- Fills the mouth of a toy drone's camera housing around the lens, and passes the camera's push on to the housing.
- Datum: the lens axis at the housing's front rim; depths are measured backwards.
- Housing: two shells that close from the sides. Mouth 13.6 wide and 17.0 high with round ends, through a 1.1 mm lip; behind the lip there is room for 14.8 x 18.1 mm.
- Camera: square 8.5 mm body with its face at depth 2.9; barrel 6.8 mm across, reaching 1.7 mm ahead of the rim. Foam pushes it forwards with about 5 N.
- It is the face of the toy, and is seen close up.

The camera pushes forwards and the lip is there to push against, so a flange behind the lip is all the fixing this plate needs. It is 14.4 x 17.8 mm and 1 mm thick, overlaps the mouth by about 0.4 mm all round, and goes in as the shells close.

I mould it in ABS. The front part fills the mouth with 0.1 mm of play a side and stops 0.3 mm behind the rim, where scrapes reach it less. From there the face dishes 1.6 mm down to the lens, which leaves the barrel standing free in a 7 mm hole.

That dish would leave only 0.3 mm of the flange, so the back bulges 0.7 mm and keeps 1 mm of floor. The bulge ends at depth 2.9, flat against the camera's face. A rib 0.3 mm wide carries the line of the housing's split across the dish.

The model, in build123d:

```python
"""Lens bezel."""

from functools import cache
from build123d import *

WALL = 1.0
PLAY = 0.1  # a side, between mouldings
POD_WALL = 1.1
SNOUT_FRONT = (-15.7, 2.5, 8.3, 10)
MOUTH_RIM = 1.5
BEZEL_FLANGE = 0.5
BEZEL_SET, BEZEL_DISH, BEZEL_RIB = 0.3, 1.6, 0.3
BEZEL_BACK = SNOUT_FRONT[0] + POD_WALL + PLAY + WALL
LENS_D = 6.8


@cache
def make_lens_bezel():
    """A dished plate whose flange lies behind the lip of the snout; z runs forward from the back of the flange."""
    rim = BEZEL_BACK - SNOUT_FRONT[0] - BEZEL_SET
    floor = rim - BEZEL_DISH
    half_w, half_h = (s - MOUTH_RIM - PLAY for s in SNOUT_FRONT[2:])
    with BuildPart() as bezel:
        with BuildSketch():
            SlotOverall(2 * (half_h + BEZEL_FLANGE), 2 * (half_w + BEZEL_FLANGE))
        extrude(amount=WALL)
        with BuildSketch():
            SlotOverall(2 * half_h, 2 * half_w)
        extrude(amount=rim)
        for z, w, h in ((0, half_w - 1.6, half_h - 1.6), (floor - WALL, LENS_D / 2 + 1.4, LENS_D / 2 + 1.5)):
            with BuildSketch(Plane.XY.offset(z)):
                SlotOverall(2 * h, 2 * w)
        loft(ruled=True)
        for z, w, h in ((rim, half_w - 0.5, half_h - 0.5), (floor, LENS_D / 2 + 0.9, LENS_D / 2 + 1)):
            with BuildSketch(Plane.XY.offset(z)):
                SlotOverall(2 * h, 2 * w)
        loft(ruled=True, mode=Mode.SUBTRACT)
        with BuildSketch(Plane.XZ):  # a fine rib carries the line of the seam across the dish
            for side in (1, -1):
                inner, outer = side * (LENS_D / 2 + 1), side * (half_h - 0.5)
                Polygon((inner, floor - 0.2), (outer, rim - 0.2), (outer, rim), (outer - side * 0.4, rim), (inner, floor + BEZEL_RIB / 2), align=None)
        extrude(amount=BEZEL_RIB / 2, both=True)
        Hole(LENS_D / 2 + PLAY)
    return bezel.part


result = make_lens_bezel()
```
